Lathe setters bore this top jaw to fit each job, and throw it away when it is used up. Three work together at 120°. Heights are from the chuck's face, radii from its axis, chuck open.

- It seats on a 35 mm wide master jaw from 40 to 104.5 mm radius: serration 1.5 mm x 60°, pitch line 1.5 mm high.
- A 13.97 mm tongue stands 5 mm high. Two M12 cap screws hold the jaw at 54.75 and 79.75 mm radius.
- The grip is 28 kN a jaw.
- All three close by 3.7 mm without touching. Bar of 16 mm must be held at half that travel.
- It cuts with ordinary turning tools.
- It spins at up to 4,500 rpm, where weight costs grip.
- Nothing stands higher than 55 mm.
- 4,500 a year go out with new chucks.

The jaw must be easy to bore, so it is C45, milled from sawn flat bar and left unhardened.

It is 95 mm long, 35 mm wide like its seat, and tops out 39.5 mm above the face. That leaves about 36 mm of solid metal between the nose and the first screw sink for boring. A taller jaw would give more to bore, but would weigh more and lose grip at speed.

Even at this height the jaw misses the 4,500 rpm. There each jaw, with its master jaw, T-nut and screws, pulls outward with about 25 kN and leaves only 3 of the 28 kN grip. At 3,900 rpm the pull is 25 x (3,900/4,500)² = 19 kN, and a third of the grip is left. So "max. 3,900 rpm" is engraved 0.3 mm deep on the jaw's outer end, where boring doesn't reach it. The mark warns the setter but doesn't cure the miss: faster work needs lighter jaws.

The nose is 16 mm wide with flanks at 60°, so three jaws still clear each other by about 0.8 mm when shut. It starts 8.75 mm from the axis. At half travel it stands at 6.9 mm, which holds bar from about 14 mm.

Screw heads are sunk 20 mm and end 8 mm below the top, clear of light facing cuts. The 14 mm slot leaves 1 mm above the tongue, so the serration alone sets the height.

The part in CadQuery (millimetres):

```python
"""Soft jaw."""

from math import radians, tan
import cadquery as cq

JAWS = 3
BETWEEN = 180 / JAWS
EDGE = 0.5
JAW_W = 35
MASTER_OUT = 104.5
CORNER = 0.8  # chamfer on the jaws' outer corners
TOOTH, TOOTH_Z, CREST = 1.5, 1.5, 0.4  # serration 1.5 x 60 degrees
ROOT = TOOTH / 4 / tan(radians(30))
SLOT_W = 14
SOFT_L, SOFT_TOP, SOFT_SLOT_Z, NOSE_W = 95, 39.5, 6, 16
SOFT_OUT = MASTER_OUT - TOOTH / 2
SOFT_IN = SOFT_OUT - SOFT_L
NOSE_L = (JAW_W - NOSE_W) / 2 / tan(radians(BETWEEN))
JAW_SPACING = 25
JAW_HOLE_D = 13
JAW_SINK_D = 19
JAW_SINK = 20
TNUT_X = SOFT_OUT - 24 - JAW_SPACING / 2
JAW_HOLES = [(TNUT_X + side * JAW_SPACING / 2, 0) for side in (-1, 1)]
MARK, MARK_SIZE, MARK_DEPTH = "max. 3,900 rpm", 3.5, 0.3  # above this speed under a third of the grip is left


def bar(x0, x1, width, z0, z1):
    """A block along a jaw's centre line."""
    return (
        cq.Workplane("XY")
        .box(x1 - x0, width, z1 - z0, centered=(False, True, False))
        .translate((x0, 0, z0))
    )


def tooth_gaps(inner, outer):
    return [outer - k * TOOTH for k in range(int((outer - inner) / TOOTH) + 1)]


def serration(inner, outer, facing):
    """The vee grooves of a serrated face that looks along +Z (1) or -Z (-1)."""
    half = (ROOT + CREST) * tan(radians(30))
    groove = (
        cq.Workplane("XZ", origin=(0, 0, TOOTH_Z))
        .polyline([(0, -ROOT * facing), (half, CREST * facing), (-half, CREST * facing)])
        .close()
        .extrude(JAW_W, both=True)
    )
    return (
        cq.Workplane("XY")
        .pushPoints([(x, 0) for x in tooth_gaps(inner, outer)])
        .eachpoint(lambda loc: groove.val().moved(loc))
    )


side = [
    (SOFT_OUT, JAW_W / 2 - CORNER),
    (SOFT_OUT - CORNER, JAW_W / 2),
    (SOFT_IN + NOSE_L, JAW_W / 2),
    (SOFT_IN, NOSE_W / 2),
]
outline = side + [(x, -y) for x, y in reversed(side)]

jaw = (
    cq.Workplane("XY", origin=(0, 0, TOOTH_Z - CREST))
    .polyline(outline)
    .close()
    .extrude(SOFT_TOP - TOOTH_Z + CREST)
    .faces(">Z")
    .workplane(origin=(0, 0, 0))
    .pushPoints(JAW_HOLES)
    .cboreHole(JAW_HOLE_D, JAW_SINK_D, JAW_SINK)
    .faces(">Z")
    .edges()
    .chamfer(EDGE)
    .cut(bar(SOFT_IN, SOFT_OUT, SLOT_W, 0, SOFT_SLOT_Z))
    .cut(serration(SOFT_IN, SOFT_OUT, -1))
    # Speed limit on the outer end
    .faces(">X")
    .workplane(origin=(0, 0, SOFT_TOP / 2))
    .text(MARK, MARK_SIZE, -MARK_DEPTH)
)

result = jaw
```
